Each side of an aircraft's nose bay needs a small deck. It carries half of a hanging camera unit, and on top either a motor controller (45 × 26) or a radio (46 × 30), stuck on at about (32, 63). On one side an 18 × 22 sensor sits at (46, 95).

Datum: centre line, x aft, y outboard, deck's top at z 0, mm. Neighbours, all bonded:

- inboard, a 0.76 aluminium web, splayed 14 degrees, its outer face running from (−2, 23.6) to (57, 38.3); slots 8.2 long at (11.7, 26.6) and (41.8, 34.1)
- outboard, a 2 thick rib at y 120, slot 12.2 long at x 44
- behind, a 2 thick wall at x 57, slot 12.2 long at y 52

All slots are 2.2 high. The shell limits the front edge to a line through (−9, 44), (5, 72), (17, 105) and (18, 120).

The camera's M3 mounts hang at (14, 40) and (38, 40), with 3 N on each in a pull-up. Left and right should be one part. 200 a year.

A flat deck that joins three neighbours by tabs is a laser job. Birch plywood 2 mm thick fills the 2.2 mm slots with a little play for glue, and a few newtons at each mount don't call for more. Varnish seals it.

Nothing stands on either face, so the same plate turned over serves the other side.

Two 8 mm tabs, turned by 14 degrees, enter the aluminium web; one 12 mm tab goes into the rib and one into the wall. With all three sides held, the deck also braces the web. The front edge runs at least 3 mm behind the line that the shell allows.

The mounts get 3.4 mm holes for M3 screws. Three rounded openings take out weight. The largest, 32 × 14 mm, lies under the stuck-on unit, which still has wood all round it to hold the tape.

The part in CadQuery (millimetres):

```python
"""Camera deck. Drawn for the right side, from the nose web to the mid rib. Here its underside lies on z = 0, and its top on z = 2."""

import math

import cadquery as cq

GLUE = 0.1
NECK_X = -60
PLY = 2
TAB_R = 0.8
MID_Y = 120
WALL_X = (57, 131)                          # front faces of the wall behind the deck, and of one farther aft
DECK = [(-2, 44), (8, 72), (20, 104), (31, MID_Y)]
DECK_TAB_X = 44
DECK_TAB_Y = 52
TAB = 12
WALL_TAB = 8
SPIGOT = 49
BLOCK = (9.525, 38.6, 31.75)
WEB_T = 0.76
WEB_SPLAY = 14
WEB_DECK_TABS = (33, 64)
CAMERA_X = 26
POSTS = (24, 80)
BLOCK_X = NECK_X + SPIGOT - BLOCK[0] / 2
WEB_WAY = cq.Vector(math.cos(math.radians(WEB_SPLAY)), math.sin(math.radians(WEB_SPLAY)), 0)


def web_y(x):
    """The middle of the right nose web."""
    return BLOCK[1] / 2 + (WEB_T + GLUE) / 2 / WEB_WAY.x + (x - BLOCK_X) * WEB_WAY.y / WEB_WAY.x


WEB_START = cq.Vector(BLOCK_X - BLOCK[0] / 2, web_y(BLOCK_X - BLOCK[0] / 2), 0)


def on_web(x):
    return (x, web_y(x) + (WEB_T + GLUE) / 2 / WEB_WAY.x)


def tab(length, width, radius):
    return (
        cq.Workplane("XY")
        .box(length, width, PLY, centered=(True, True, False))
        .edges("|Z")
        .fillet(radius)
    )


deck = (
    cq.Workplane("XY")
    .polyline([on_web(WALL_X[0]), (WALL_X[0], MID_Y), *DECK[::-1], on_web(DECK[0][0])])
    .close()
    .extrude(PLY)
    .union(tab(TAB, 2 * PLY, TAB_R).translate((DECK_TAB_X, MID_Y, 0)))
    .union(tab(2 * PLY, TAB, TAB_R).translate((WALL_X[0], DECK_TAB_Y, 0)))
)

web_tab = tab(WALL_TAB, 3, 0.4).rotate((0, 0, 0), (0, 0, 1), WEB_SPLAY)
for along in WEB_DECK_TABS:
    deck = deck.union(web_tab.translate(WEB_START + WEB_WAY * along + cq.Vector(0, 0.8, 0)))

deck = (
    deck.pushPoints([(CAMERA_X + side * POSTS[0] / 2, POSTS[1] / 2) for side in (-1, 1)])
    .circle(1.7)
    .cutBlind(PLY)
)
for at, length, width in (((33, 63), 32, 14), ((44, 110), 14, 8), ((28, 88), 12, 11)):
    deck = deck.pushPoints([at]).slot2D(length, width).cutBlind(PLY)

result = deck
```
